A robot's head may turn 65 degrees to either side; beyond that its leads would be strained. Design the fixed stop for one side, which also helps to carry the neck's cover.

- It stands on a 4 mm neck plate over a 6.6 mm hole, 39 mm from the turning axis and 85 degrees from straight ahead.
- A steel pin, 8 mm in diameter, turns with the head. It points outward to 44 mm from the axis, its centre 29 mm above the plate.
- The pin must meet the stop after 66 and before 71 degrees.
- The cover rests on the stop's top, 50 mm above the plate, and has a 4.5 mm hole there.
- Someone may force the head round by hand: 175 N from the pin.

400 a year.

The diameter sets the stop angle. At 14 mm the pin touches when its centre line is 7 + 4 = 11 mm from the post's centre. That is asin(11/39) = 16.4 degrees before the post, so the head stops at 68.6 degrees, in the middle of the allowed band. A round post needs no setting of its angle at assembly.

The post is a 50 mm length of 6061-T6 bar, faced, drilled and tapped at both ends. The foot has an M6 thread, for a screw from under the plate; the head has M4 to suit the cover. Both threads are blind, 14 mm deep.

A forced head bends the post with 175 N × 29 mm = 5.1 N m at its foot. With the threaded hole taken off, that is about 20 MPa. The edges at both ends are chamfered by 0.5 mm.

CAD program (build123d, mm):

```python
"""Stop post."""

import math
from build123d import *

TAP_DRILL = {3: 2.5, 4: 3.3, 5: 4.2, 6: 5}
BLIND_THREAD, BLIND_DRILL = 14, 19  # depths of blind tapped holes
SPACER_H = 50
STOP_POST_D = 14


def tan(degrees):
    return math.tan(math.radians(degrees))


def turned(*profile):
    """A body of revolution about z from its (radius, height) outline."""
    with BuildPart(mode=Mode.PRIVATE) as piece:
        with BuildSketch(Plane.XZ):
            Polygon(*profile, align=None)
        revolve(axis=Axis.Z)
    return piece.part


def drill_point(d):
    return d / 2 * tan(31)


def blind_outline(m):
    """(radius, depth) of a blind tapped hole, from its point to its mouth."""
    r = TAP_DRILL[m] / 2
    return [(0, BLIND_DRILL + drill_point(2 * r)), (r, BLIND_DRILL), (r, BLIND_THREAD), (m / 2, BLIND_THREAD), (m / 2, 0)]


def pillar(d, long, *threads):
    """A bar that is tapped at its foot and at its head."""
    foot, head = [[*blind_outline(m), (d / 2 - 0.5, 0), (d / 2, 0.5)] for m in threads]
    return turned(*foot, *[(x, long - z) for x, z in head[::-1]])


result = pillar(STOP_POST_D, SPACER_H, 6, 4)
```
